A spider figure's mouth is one thick, drooping hook that nods about 11 degrees each way. It is made as two halves round a steel pin; this is one of them.

- Datum: the mouth's pivot axis.
- The pin is 10 mm across. It starts 10 mm from the axis, runs straight to 41 mm, bends down 110 degrees at 40 mm radius and ends 4 mm later.
- The pin's hub, 20 mm across, turns at the pivot and must stay free.
- The hook moves in a notch of the head, 72 mm wide. A skin of about 2 mm is added to it later.
- Visitors may grab the tip with 100 N. The pin carries that, and the covering should feel soft.
- 40 a year, alike from one figure to the next.

The half is foamed in a mould, which repeats the thick curved shape without carving. Its flat face lies in the pin's plane and carries a half-round groove for the pin, so both halves are glued to the steel and to each other.

The covering starts 22 mm from the pivot, 12 mm clear of the hub. Its radius is about 31 mm over the first half and falls to 17.5 at the tip. At its thickest the whole hook is 63 mm wide. In the 72 mm notch that leaves 4.5 mm a side, or 2.5 after skinning.

The largest radius stays below the pin's 40 mm bend, so the inside of the hook doesn't fold into itself. The hook's tip reaches 12 mm past the pin's end, and 7 mm of foam remains beyond the groove's round end.

The part in build123d (millimetres):

```python
"""Mouth lobe A. The pivot axis is Z; the pin leaves it along +X and bends down, toward -Y."""

import math
from build123d import *

EASE = 26
LOBE_START = 22
LOBE_PATH = [41, (-110, 40), 16]
LOBE = [30, 31.5, 31.5, 29.5, 25.5, 21, 17.5]  # radii, evenly spaced
LOBE_PIN_D, LOBE_PIN_SHORT = 10, 12
JAW_HUB = (20, 37.6)
MIN_Z = (Align.CENTER, Align.CENTER, Align.MIN)


def polar(r, angle):
    return Vector(r * math.cos(math.radians(angle)), r * math.sin(math.radians(angle)))


def path_of(steps, start=(0, 0), heading=0):
    """A centre line in XY, from straights and bends."""
    edges, at = [], Vector(start)
    for step in steps:
        if isinstance(step, tuple):
            angle, r = step
            side = math.copysign(90, angle)
            centre = at + polar(r, heading + side)
            edges.append(Edge.make_three_point_arc(at, *(centre + polar(r, heading - side + angle * k) for k in (0.5, 1))))
            heading += angle
        else:
            edges.append(Edge.make_line(at, at + polar(step, heading)))
        at = edges[-1] @ 1
    return Wire(edges)


def run(steps):
    return sum(math.radians(abs(s[0])) * s[1] if isinstance(s, tuple) else s for s in steps)


def core_of(steps, root, short):
    """The path of a limb's steel core: it starts some way out from the pivot, and stops short of the tip."""
    return [steps[0] + root, *steps[1:-1], steps[-1] - short], (-root, 0), 0


def across(path, s):
    """The plane square to a path, s along it."""
    t = min(max(s, 0), path.length)
    way = path % (t / path.length)
    return Plane(path @ (t / path.length) + way * (s - t), x_dir=(0, 0, 1), z_dir=way)


def bent_rod(d, steps, start=(0, 0), heading=0, wall=0):
    path = path_of(steps, start, heading)
    with BuildPart() as rod:
        with BuildSketch(across(path, 0)):
            Circle(d / 2)
            if wall:
                Circle(d / 2 - wall, mode=Mode.SUBTRACT)
        sweep(path=path)
    return rod.part


def eased(rows, at):
    """The value between rows of (place, value), with no kink at a row."""
    for (a, u), (b, v) in zip(rows, rows[1:]):
        if at <= b:
            return u + (v - u) * (1 - math.cos(math.pi * max(at - a, 0) / (b - a))) / 2
    return rows[-1][1]


def dome(centre, r, angles):
    """Stations (place along the path, radius) over a ball."""
    return [(centre + polar(r, a).X, polar(r, a).Y) for a in angles]


def limb(path, girth, pitch, side, ball=()):
    """Half of a round limb, lofted along a path to a round tip, on one side of the path's plane. It starts at a ball, or is cut square."""
    first, (last, tip) = girth[0][0], girth[-1]
    count = round((last - first) / pitch)
    places = [first + (last - first) * k / count for k in range(0 if ball else -9, count) if ball or k]
    with BuildPart() as form:
        for s, r in [*ball, *((s, eased(girth, s)) for s in places), *dome(last, tip, (90, 62, 42, 26, 12))]:
            behind, here, ahead = (across(path, s + k * EASE).origin for k in (-1, 0, 1))
            with BuildSketch(Plane(here, x_dir=(0, 0, 1), z_dir=ahead - behind)):
                with BuildLine():
                    arc = ThreePointArc(polar(side * r, 100), (side * r, 0), polar(side * r, -100))
                    Line(arc @ 1, arc @ 0)
                make_face()
        loft()
        split(bisect_by=Plane.XY, keep=keep(side))
        if not ball:
            with Locations((first, 0)):
                Box(20 * pitch, 20 * pitch, 20 * pitch, align=(Align.MAX, Align.CENTER, Align.CENTER), mode=Mode.SUBTRACT)
    return form.part


def lobe_form(side):
    pitch = (run(LOBE_PATH) - LOBE[-1] - LOBE_START) / (len(LOBE) - 1)
    return limb(path_of(LOBE_PATH), [(LOBE_START + k * pitch, r) for k, r in enumerate(LOBE)], pitch, side)


def keep(side):
    return Keep.TOP if side > 0 else Keep.BOTTOM


def core_room(d, core):
    """The room for a limb's core, with a round end."""
    with BuildPart() as groove:
        add(bent_rod(d, *core))
        with Locations(across(path_of(*core), run(core[0])).location):
            Sphere(d / 2, arc_size1=0, align=MIN_Z)
    return groove.part


def hollowed(form, *rooms):
    with BuildPart() as covering:
        add(form)
        for room in rooms:
            add(room, mode=Mode.SUBTRACT)
    return covering.part


LOBE_CORE = core_of(LOBE_PATH, -JAW_HUB[0] / 2, LOBE_PIN_SHORT)
side = 1
form = lobe_form(side)
d = LOBE_PIN_D
core = LOBE_CORE

result = hollowed(form, core_room(d, core))
```
